A dummy's foot hangs freely from its ankle's pin, and its toes would drop and catch the deck. Something must hold the foot square and still let the ground bend it.

- The foot's weight turns the toes down with about 0.3 N m; they may sink by 1° at most.
- At 20° toes down, the resistance should be no more than 10 N m.
- Toes up must stay free.
- Place, in axes whose downward one leans 17° forward: a notch under the ankle, 26 mm wide, with its roof 19 mm below the pin. Its rear wall is 26 mm behind the pin. A tongue on the foot, 20 mm wide with its top 23 mm below the pin, faces that wall from 3.7 mm ahead of the pin, and moves toward it as the toes drop.
- Outdoors in the dry, −5 to 40 °C. Twenty a year.

The tongue only ever pushes toward the wall when the toes drop, so a plain block in compression does the whole job. It is bonded to the wall and not to the tongue, which can leave it when the toes rise.

The space is 29.7 mm long. I cut the block to 30, so it starts squeezed by 0.3 mm and the foot has no slack. At 29 mm below the pin, 0.3 mm is worth 0.6° of foot.

At 20° the tongue moves 29 × sin 20° = 10 mm, a third of the length. With a section of 20 × 12 mm, I expect about 310 N there, or 9 N m; this depends on the rubber's hardness and should be tested.

Squeezed by a third, the rubber swells to about 24.5 mm wide, which the 26 mm notch still allows. EPDM stays elastic at −5 °C and bears weather. The block is cut from strip.

The model, in CadQuery:

```python
"""Heel buffer, drawn standing on the end that is bonded to the notch's rear wall: Z runs from there to the tongue, X along the ankle's pin, and Y up."""

import cadquery as cq

HEEL_BUFFER = (20, 12, 30)

length, height, thick = HEEL_BUFFER
result = cq.Workplane("XY").box(length, height, thick, centered=(True, True, False))
```
